For an open tray of 85.6 x 54 mm cards on a fairground robot we need 60 front walls a year, low enough for visitors to see and grip the cards, which stand on their long edges and lean back, away from this wall. It fits between two 3 mm sides 104 mm apart, whose front edges lean back 27 degrees from upright, as the cards do, run 32 mm up that slope from the tray's floor and have notches 3.3 mm wide and 12 high, centred 12 mm up. Indoors, its worst load is the whole stack tipped forward against it, 5 N.

Cards must be easy to take, yet the corner joints want height. So the wall is 32 mm high at its ends, as the sides' front edges are, and scooped down to 21 mm between.

The scoop is 92 mm wide, more than a card's 85.6, and leaves 33 mm of each card's height free for thumb and finger. Its lower corners have a radius of 10 mm. An ear 6 mm wide stays at each end, so that the glue joint runs the full height of the side.

It is laser-cut from 3 mm birch plywood. One tab at each end, 11.8 mm high with rounded corners, enters the side's notch and holds the wall at its angle while the glue dries; the ends are masked when the panel is varnished.

The part in build123d (millimetres):

```python
"""Tray front."""

from build123d import *

PLY3 = 3
PLAY = 0.2  # of a tab in its notch
TAB_ROUND = 1
TRAY_W = 110
TRAY_FRONT_H = 32
TRAY_SCOOP_H = 21
TRAY_EAR = 6
TRAY_TAB = 12
FOOT = (Align.CENTER, Align.MIN)


def tray_wall_sketch(height):
    with BuildSketch() as wall:
        Rectangle(TRAY_W - 2 * PLY3, height, align=FOOT)
        with Locations((0, TRAY_TAB)):
            RectangleRounded(TRAY_W, TRAY_TAB - PLAY, TAB_ROUND)
    return wall.sketch


with BuildPart() as front:
    with BuildSketch():
        add(tray_wall_sketch(TRAY_FRONT_H))
        with Locations((0, TRAY_SCOOP_H)):
            RectangleRounded(TRAY_W - 2 * PLY3 - 2 * TRAY_EAR, TRAY_FRONT_H, 10, align=FOOT, mode=Mode.SUBTRACT)
    extrude(amount=PLY3)

result = front.part
```
